- Closes the top of a hollow post on a field robot. The post holds the stop switch's wiring, and a satellite receiver sits on top.
- Datum: centre of the post. The post is 58 × 56 outside, corners R5.
- Four M3 threaded inserts, 4 long, lie flush with its rim at x ±24, y ±23.
- A rubber gasket, 1 thick, lies on the rim and is to be squeezed to 0.8.
- The receiver is 56 × 38, flat underneath, and is stuck on with foam tape. It weighs about 30 g and has a compass in it.
- The post must open without taking the receiver off. Screws are M3 × 8 with 5.7 heads, as elsewhere on the machine.
- Full sun and rain for years; 50 a year.

A flat lid is enough, because the receiver wants a flat seat and the gasket a flat face. That makes it a plate routed from sheet, with no tool to pay for at 50 a year. It must not be laser-cut: ASA then gives off hydrogen cyanide, and its edge melts and chars. ASA stands up to sunlight and is not magnetic, so it leaves the compass alone.

The outline is the post's own, 58 × 56 with R5 corners, so no edge stands out to catch. Four 3.4 mm holes match the inserts.

The plate is 4 mm thick. With the squeezed gasket, an 8 mm screw then has 3.2 mm left for the 4 mm insert. A thicker plate would take thread away, and a thinner one would press the rubber less evenly between the screws.

The receiver covers 19 mm either side of the middle, and the screw heads begin at 20.1, so a key reaches all four with the receiver in place.

The part in CadQuery (millimetres):

```python
"""Post cap."""

import cadquery as cq

M3_CLEAR = 3.4
POST_L = 58
POST_W = 56
POST_R = 5
POST_CAP_T, POST_SCREW_X, POST_SCREW_Y = 4, 24, 23


def corners(x, y):
    return [(i * x, j * y) for i in (-1, 1) for j in (-1, 1)]


cap = (
    cq.Workplane("XY")
    .box(POST_L, POST_W, POST_CAP_T, centered=(True, True, False))
    .edges("|Z")
    .fillet(POST_R)
)
screw_holes = (
    cq.Workplane("XY")
    .pushPoints(corners(POST_SCREW_X, POST_SCREW_Y))
    .circle(M3_CLEAR / 2)
    .extrude(POST_CAP_T)
)

result = cap.cut(screw_holes)
```
